The white lid of a delivery robot carries its controls, and technicians must lift it off without tools, on 2,400 robots a year. From the centre of its top face, which slopes 7.1 degrees to the front, it meets the side covers 86 mm down, on a seam that slopes 8.5 degrees to the front, a door frame 53 mm down at the front and a display surround about 40 mm down at the back; it holds a 2 mm glass, 183 mm long in the middle and 240 mm wide at the back and 214 mm at the front, over a 217 × 136 mm picture centred 17 mm back, with its touch lead 36 mm to the right and 62 mm ahead, and a 22 mm stop button with a 45 mm head that latches 3 mm down and is twisted to release, 138 mm back. Cameras look out 37 mm down in front, through a 14 mm window, and 21 mm down behind, through an 8 mm one, loudspeakers sit 49 mm down and 11 mm back at each side, and a tray 14 mm down has four 8 mm grommets, 90 mm to each side and 98 mm back and 62 mm to each side and 69 mm ahead; a hand may push with 100 N.

Lifting off without tools settles the fastening: four bosses under the top hold ball studs that snap into the tray's grommets, and no screw shows. The cap is white ABS, moulded with a 3 mm wall and drawn square to its top face.

- **Glass:** it lies flush in a seat 2.15 mm deep. The seat's front corners are rounded to 48 mm, and the glass's designer is asked for the same, which keeps the glass about 1 mm inside the flat top. With 26 mm, as at the back, its front corners would reach about 5 mm past the flat top and stand about 1 mm proud of the rounded edge. The window is 218 × 137 mm, which leaves the glass a border of about 36 mm in the middle of the front, but only about 3 mm at the narrowest places.
- **Stop button:** a low hump with a well takes the palm head, which stands about 5 mm proud. Its edge lies 1.5 mm lower than its crown, so once the head has latched 3 mm down the edge stands only about 0.5 mm above the hump, too little to grip and twist; the notch beside it, 5 mm wide and 1 mm deep, is too small to hold a finger. Before the mould is made, the hump must get a finger hollow at the left and at the right of the head, open to the well, 20 mm wide, 15 mm long and 5 mm deep, with the 3 mm wall carried round it; they bare the whole edge of the latched head.
- **Cameras:** each has a pod with a flat front, so its window sits square on a curved cap. The pods' undersides stand out by up to about 3 mm and would lock the cap in a mould that only opens square to the top face, so the mould needs a slide at each pod.
- **Loudspeakers:** fields of 2.2 mm holes. These and the camera openings face sideways, so they are drilled after moulding.

The model, in CadQuery, still lacks the finger hollows:

```python
"""Top cap. The origin lies on the floor, 905 mm under the centre of the top face; +y is the front and +z is up."""

import cadquery as cq
from math import hypot, radians, tan

SIDES = (-1, 1)  # left, right
WALL = 3  # mouldings
SEAM = 0.5
BOND = 0.15
BODY_ROWS = (
    (200, 244, 252, 256, -10, 0.65, 0.85, 0),
    (310, 241, 250, 253, -13, 0.655, 0.85, 0),
    (405, 237, 248, 250, -19, 0.665, 0.85, 0),
    (490, 233, 241, 246, -27, 0.67, 0.855, 0),
    (565, 227, 224, 241, -34, 0.685, 0.86, 0),
    (630, 220, 200, 234, -40, 0.725, 0.875, 0.01),
    (690, 212, 177, 227, -45, 0.765, 0.89, 0.03),
    (745, 203, 156, 219, -50, 0.8, 0.91, 0.055),
    (790, 195, 141, 212, -54, 0.82, 0.93, 0.08),
    (825, 188, 132, 208, -56, 0.83, 0.94, 0.1),
    (850, 182, 127, 204, -57, 0.83, 0.94, 0.115),
    (868, 177, 123, 198, -57, 0.83, 0.93, 0.122),
    (882, 169, 118, 192, -57, 0.835, 0.91, 0.125),
    (892, 159, 111, 186, -57, 0.85, 0.89, 0.125),
    (899, 147, 104, 180, -57, 0.87, 0.87, 0.125),
    (903, 136, 98, 173, -57, 0.89, 0.86, 0.125),
    (905, 125, 92, 165, -57, 0.91, 0.85, 0.125),
)
CAP_SEAM = cq.Plane((0, 0, 819), (1, 0, 0), (0, 0.15, 1))
TOP = cq.Plane((0, 0, BODY_ROWS[-1][0]), (1, 0, 0), (0, BODY_ROWS[-1][7], 1))
PANE = cq.Location((0, -206.5, 591), (1, 0, 0), 85)  # outer face of the rear pane
PANE_W = 294
PANE_END_W = 280
PANE_H = 520
PANE_R = 30
PANE_FLARE = 0.7  # the reveal widens so much for each mm of depth
FRAME_OUTER = ((0, 538), (50, 541), (103, 556), (132, 578), (145, 611), (148, 663), (146, 725), (141, 780), (134, 818), (115, 843), (70, 851), (0, 852))  # x, z
FRAME_INNER = ((0, 559), (44, 561), (84, 568), (106, 586), (116, 618), (118, 665), (117, 722), (112, 770), (105, 796), (90, 813), (56, 823), (0, 827))
TOUCH_Y, TOUCH_HALF, TOUCH_R, TOUCH_BOW, TOUCH_T = (-91, 84), (120, 107), (26, 48), 4, 2  # back, front; the large front radius keeps the glass on the flat top
SCREEN_PICTURE = (217, 136)
SCREEN_Y = -17
TAIL_AT = (36, 62)
CAP_STUDS = [(s * x, y) for s in SIDES for x, y in ((90, -98), (62, 69))]
STUD_COLLAR = 1.5
STUD_THREAD = (3.5, 7)
TRAY_DROP = 14  # screen tray under the top face
HUMP_Y, HUMP_H, STOP_D = -138, 3, 22  # the hump holds the stop button
STOP_HEAD = (45, 6.5)
STOP_SEAT = -4
HUMP_NOTCH, HUMP_NOTCH_AT = (16, 5, 1), (-23, -117)  # a shallow groove beside the head
HUMP_ROWS = ((-8, 66, 42), (-1, 50, 37), (2, 40, 33), (HUMP_H, 34, 30))  # height, half width, half length
FRONT_EYE_Z, REAR_EYE_Z = 868, 884
FRONT_EYE_D, REAR_EYE_D, WINDOW_T, POD_FLARE = 14, 8, 1.5, (8, 22)
SPEAKER_Y, SPEAKER_Z, SPEAKER_FIELD = -11, 856, (86, 42)
GROMMET_LIP = 1.5


def level(z, half, front, back, widest, full_front, full_back, fall):
    """One section: four fair quarters. A fullness of 0.55 is an ellipse, 1 nearly a square."""
    edges = []
    for side, end, full, way in ((1, front, full_front, 1), (-1, front, full_front, -1), (-1, -back, full_back, 1), (1, -back, full_back, -1)):
        poles = ((half, widest), (half, widest + full * (end - widest)), (full * half, end), (0, end))
        edges.append(cq.Edge.makeBezier([cq.Vector(side * x, y, z - fall * y) for x, y in poles[::way]]))
    return cq.Wire.assembleEdges(edges)


def skin(rows, inset=0.0):
    """The solid through the rows, or the one that lies inset inside it."""
    sizes = []
    for k, (z, half, front, back, widest, full_front, full_back, fall) in enumerate(rows):
        a, b = rows[max(k - 1, 0)], rows[min(k + 1, len(rows) - 1)]
        leans = [(a[i] - b[i]) / (b[0] - a[0] + way * (b[7] * b[i] - a[7] * a[i])) for i, way in ((1, 0), (2, -1), (3, 1))]
        if k == len(rows) - 1 and fall:
            drop, steps = inset, [inset / 8] * 3
        else:
            drop = inset * leans[0] / hypot(1, leans[0]) if 0 < k < len(rows) - 1 else (inset if k == 0 else -inset) / 2
            steps = [inset * hypot(1, lean) - drop * lean for lean in leans]
        eased = [full + (full - 0.55) * steps[0] / half for full in (full_front, full_back)]
        sizes.append((z - drop, half - steps[0], front - steps[1], back - steps[2], widest, *eased, fall))
    between = lambda t: [a + t * (b - a) + t * (t - 1) * (a - 2 * b + c) / 2 for a, b, c in zip(*sizes[:3])]
    return cq.Solid.makeLoft([level(*row) for row in (sizes[0], between(0.3), between(0.65), sizes[1], between(1.5), *sizes[2:])])


def body(inset=0.0):
    return skin(BODY_ROWS, inset)


def pane_outline(grow=0.0, height=0.0):
    """The rear window: a rectangle with bowed sides."""
    w, end, h = PANE_W / 2 + grow, PANE_END_W / 2 + grow, PANE_H / 2 + grow
    outline = (
        cq.Workplane("XY", origin=(0, 0, height))
        .moveTo(-end, -h)
        .lineTo(end, -h)
        .threePointArc((w, 0), (end, h))
        .lineTo(-end, h)
        .threePointArc((-w, 0), (-end, -h))
        .close()
    )
    face = cq.Face.makeFromWires(outline.val())
    return face.fillet2D(PANE_R + grow, face.Vertices()).outerWire()


def reveal():
    """The funnel that leads in to the rear pane."""
    return cq.Solid.makeLoft([pane_outline(PANE_FLARE * h, 1.5 + h) for h in (-4, 36)], True).moved(PANE)


def both_sides(half):
    return [*half, *[(-x, z) for x, z in half[-2:0:-1]]]


def door_loop(share=0.0):
    """Points on the door frame seen from the front: 0 is its outer edge and 1 its inner one."""
    return [(xo + (xi - xo) * share, zo + (zi - zo) * share) for (xo, zo), (xi, zi) in zip(both_sides(FRAME_OUTER), both_sides(FRAME_INNER))]


def door_way(share):
    points = door_loop(share)
    return (
        cq.Workplane("XZ", origin=(0, 40, 0))
        .spline(points, periodic=True, parameters=list(range(len(points) + 1)), makeWire=True)
        .extrude(-260)
    )


def peg(at, way, d, length, draft=1.0):
    """A round form that widens along `way`."""
    if draft:
        return cq.Solid.makeCone(d / 2, d / 2 + length * tan(radians(draft)), length, at, way)
    return cq.Solid.makeCylinder(d / 2, length, at, way)


def touch_outline(grow=0.0, height=0.0):
    """The top pane: a trapezium with bowed edges."""
    y0, y1 = TOUCH_Y[0] - grow, TOUCH_Y[1] + grow
    x0, x1 = (half + grow for half in TOUCH_HALF)
    x_mid, y_mid = (x0 + x1) / 2 + TOUCH_BOW, (y0 + y1) / 2
    outline = (
        cq.Workplane("XY", origin=(0, 0, height))
        .moveTo(-x0, y0)
        .threePointArc((0, y0 - TOUCH_BOW), (x0, y0))
        .threePointArc((x_mid, y_mid), (x1, y1))
        .threePointArc((0, y1 + TOUCH_BOW), (-x1, y1))
        .threePointArc((-x_mid, y_mid), (-x0, y0))
        .close()
    )
    face = cq.Face.makeFromWires(outline.val())
    face = face.fillet2D(TOUCH_R[0] + grow, [v for v in face.Vertices() if v.Y < 0])
    face = face.fillet2D(TOUCH_R[1] + grow, [v for v in face.Vertices() if v.Y > 0])
    return face.outerWire()


def eye(z, way):
    """The flat front of a camera's pod on the cap."""
    inside = cq.Edge.makeLine(cq.Vector(0.5, 0, z), cq.Vector(0.5, way * 400, z)).intersect(body())
    reach = max(way * v.Y for v in inside.Vertices())
    return cq.Plane((0, round(way * (reach + 4.5)), z), (1, 0, 0), TOP.yDir * way)


def cap_form(inset=0.0):
    """The cap as a solid, with the seat of the top pane and the hump of the stop button."""
    low = SEAM / 2 - inset
    above_seam = cq.Workplane(CAP_SEAM).workplane(offset=low).rect(800, 800).extrude(200 - low)
    seat = -TOUCH_T - BOND - inset
    pane_seat = cq.Solid.makeLoft([touch_outline(0.3 + inset + grow, seat + h) for grow, h in ((0, 0), (0.4, 10))], True)
    hump = cq.Solid.makeLoft([
        cq.Wire.makeEllipse(a - inset / 2, b - inset / 2, TOP.toWorldCoords((0, HUMP_Y, height - inset)), TOP.zDir, TOP.xDir)
        for height, a, b in HUMP_ROWS
    ])
    return (
        cq.Workplane(obj=body(inset))
        .intersect(above_seam)
        .cut(pane_seat.moved(cq.Location(TOP)))
        .union(hump)
        .cut(peg(TOP.toWorldCoords((0, HUMP_Y, STOP_SEAT - inset)), TOP.zDir, STOP_HEAD[0] + 2 + 1.6 * inset, 15))
    )


def speaker_holes(side):
    """The perforation over one loudspeaker: staggered rows that lie parallel to the cap's seam."""
    field = cq.Plane((side * 150, SPEAKER_Y, SPEAKER_Z), CAP_SEAM.yDir * side, (side, 0, 0))
    spots = [(i * 3.6, j * 3.6) for i in range(-12, 13) for j in range(-5, 6) if (i + j) % 2 == 0]
    spots = [(u, v) for u, v in spots if abs(2 * u / SPEAKER_FIELD[0]) ** 5 + abs(2 * v / SPEAKER_FIELD[1]) ** 3 < 1]
    return cq.Workplane(field).pushPoints(spots).circle(2.2 / 2).extrude(50)


def cap_moulding(eyes):
    cap = cap_form()
    for (plane, d), flare in zip(eyes, POD_FLARE):
        cap = cap.union(peg(plane.origin, plane.zDir * -1, d + 5, 22, flare))
    cap = cap.cut(cap_form(WALL)).cut(door_way(-0.03)).cut(reveal())

    picture = cq.Sketch().rect(SCREEN_PICTURE[0] + 1, SCREEN_PICTURE[1] + 1).vertices().fillet(4)
    cap = cap.cut(cq.Workplane(TOP).pushPoints([(0, SCREEN_Y)]).placeSketch(picture).extrude(-8))
    cap = cap.cut(cq.Workplane(TOP).pushPoints([TAIL_AT]).slot2D(16, 6).extrude(-8))

    bosses = [TOP.toWorldCoords((x, y, GROMMET_LIP + STUD_COLLAR - TRAY_DROP)) for x, y in CAP_STUDS]
    for at in bosses:
        cap = cap.union(peg(at, TOP.zDir, 7.5, STUD_THREAD[1] + 1.5))
    for at in bosses:
        cap = cap.cut(peg(at, TOP.zDir, 2.8, STUD_THREAD[1] + 0.6, -0.55))

    cap = cap.cut(peg(TOP.toWorldCoords((0, HUMP_Y, STOP_SEAT - WALL)), TOP.zDir, STOP_D + 0.2, 8))
    notch = (
        cq.Workplane(TOP)
        .workplane(offset=HUMP_H - HUMP_NOTCH[2])
        .pushPoints([HUMP_NOTCH_AT])
        .slot2D(HUMP_NOTCH[0], HUMP_NOTCH[1], 48)
        .extrude(WALL, taper=-20)
    )
    return cap.cut(notch)


eyes = ((eye(FRONT_EYE_Z, 1), FRONT_EYE_D), (eye(REAR_EYE_Z, -1), REAR_EYE_D))
cap = cap_moulding(eyes)
for plane, d in eyes:
    # The window's seat and the opening behind it.
    cap = cap.cut(peg(plane.toWorldCoords((0, 0, -WINDOW_T)), plane.zDir, d + 0.2, 6))
    cap = cap.cut(peg(plane.toWorldCoords((0, 0, -18)), plane.zDir, d - 3, 17, 0))
for side in SIDES:
    cap = cap.cut(speaker_holes(side))

result = cap
```
